- Holds one small lamp or light cell on a robot car, so that pupils can swing it about a single M4 screw.
- The lamp's flange is 5.8 mm across and sits on the front. The light cell is 5.5 × 4.6 mm.
- Two leads leave at the back. Each is 1.3 mm thick and ends in a square coupling, 2.54 mm wide; the couplings pass through one after the other. Near the lamp the leads have 1.8 mm sleeves, 2.4 mm apart.
- A 15 mm backing disc is glued behind the lamp.
- Behind the screw lies a bracket leg or a plate, which reaches up to 8 mm from the screw's centre. Screw heads are 8 mm across.
- A hand may push on the lamp with 5 N.
- 5,000 a year.

The lead hole decides whether this part works. At 4.5 mm, a coupling pushed to one side leaves 1.57 mm beside it, enough for the first lead. At 4 mm only 1.0 mm would be left and the second coupling would jam. The hole also takes both sleeves, 4.2 mm across, and still leaves the lamp's flange a seat 0.65 mm wide. The light cell rests on its two longer ends.

The lamp sits 17.5 mm from the screw, so the backing disc clears the bracket leg by 2 mm. The head matches the disc at 15 mm. The arm is 10 mm wide, a little more than the screw head.

It is cut by laser from 4 mm MDF. At the 5 mm screw hole the section is (10 − 5) × 4²/6 = 13.3 mm³, so 5 N at 17.5 mm gives 6.6 MPa, against 23 for the board.

CAD program (CadQuery, mm):

```python
"""Holder tab."""

import cadquery as cq

PLATE = 4  # MDF
HOLE = 5  # in the plates, for M4
TAB_L, TAB_W, DISC = 17.5, 10, 15
LEAD_HOLE = 4.5

result = (
    cq.Workplane("XY")
    .center(0, TAB_L / 2)
    .slot2D(TAB_L + TAB_W, TAB_W, 90)
    .extrude(PLATE)
    .union(cq.Workplane("XY").center(0, TAB_L).circle(DISC / 2).extrude(PLATE))
    .faces(">Z")
    .workplane(origin=(0, 0, PLATE))
    .hole(HOLE)
    .faces(">Z")
    .workplane(origin=(0, TAB_L, PLATE))
    .hole(LEAD_HOLE)
)
```
